- Takes the charging current of a robotic mower, 21 V and 1.1 A, through the plastic floor of its sealed housing.
- Datum: the floor's underside, z up into the housing, mm.
- Floor 3 thick, hole 4.2. Round the hole, from below, an O-ring seat 7.8 across and 1.15 deep for a ring of 4 × 1.5.
- Below the floor, a raised hexagonal collar, 11.3 across flats and 1.5 deep.
- Underneath, a contact strip 0.8 thick with a 4.3 hole, and an M4 lock nut 5 high.
- Inside: washer 1, M4 nut 3.2, cable lug 0.8, M4 lock nut 5.
- Contact pressure must last although plastic creeps.
- Wet grass and fertiliser outside.
- 40,000 a year.

If the current depended on a clamp through the plastic floor, creep would loosen it. The stud therefore has a solid flange in the middle. The strip is clamped against the flange's underside by its own nut. Inside, the lug is clamped between two nuts. Both joints are metal on metal, and the floor only holds the stud.

The flange is a hexagon, 11 across flats and 2 high. It sits in the collar, so the stud can't turn while nuts are tightened from either side. It also covers the O-ring's seat and squeezes the ring from 1.5 to 1.15. The first 2 mm of shank above it are plain, so that no thread cuts the ring.

The M4 ends reach -10.5 and 14.5. The stacks end at -8.8 and 13, so both ends are long enough for their lock nuts.

A rolled thread can stop up to two pitches, 1.4 mm, short of the flange, and the strip is only 0.8 thick, so a nut straight on the strip could jam before it clamps it. A washer 1 thick, like the one inside, therefore goes between strip and nut. The nut then starts 1.8 below the flange, 0.4 clear of the thread's end.

Brass conducts and heads well, and nickel would shield it outside. But a steel nut scrapes the nickel on the thread, and ammonia from fertiliser can crack cold-headed brass under the nut's pull. The stud is therefore of low-silicon bronze C65100, nickelled too, which resists such cracking and also heads and rolls well. It conducts less, but the stud has only about 0.4 mΩ from end to end, and loses under 1 mV at 1.1 A. Heading with rolled threads suits 40,000 a year and wastes little metal.

The model, in CadQuery:

```python
"""Contact stud, of low-silicon bronze C65100, nickelled. Takes the charge through the floor, which lies on z = 0. The strip is clamped on its flange and the lug between two nuts, so no contact presses through plastic.."""

import math
import cadquery as cq

STUD_FLANGE = (11, 2)
STUD_ENDS = (-10.5, 14.5)  # the lower end has room for a washer 1 thick, which keeps the nut off the thread's run-out

(flats, high), (low, top), r = STUD_FLANGE, STUD_ENDS, 2
stud = cq.Workplane("XY", origin=(0, 0, low)).circle(r).extrude(top - low).faces("|Z").edges().chamfer(0.4)  # M4 at both ends
flange = cq.Workplane("XY").polygon(6, 2 * flats / math.sqrt(3)).extrude(-high)

result = stud.union(flange)
```
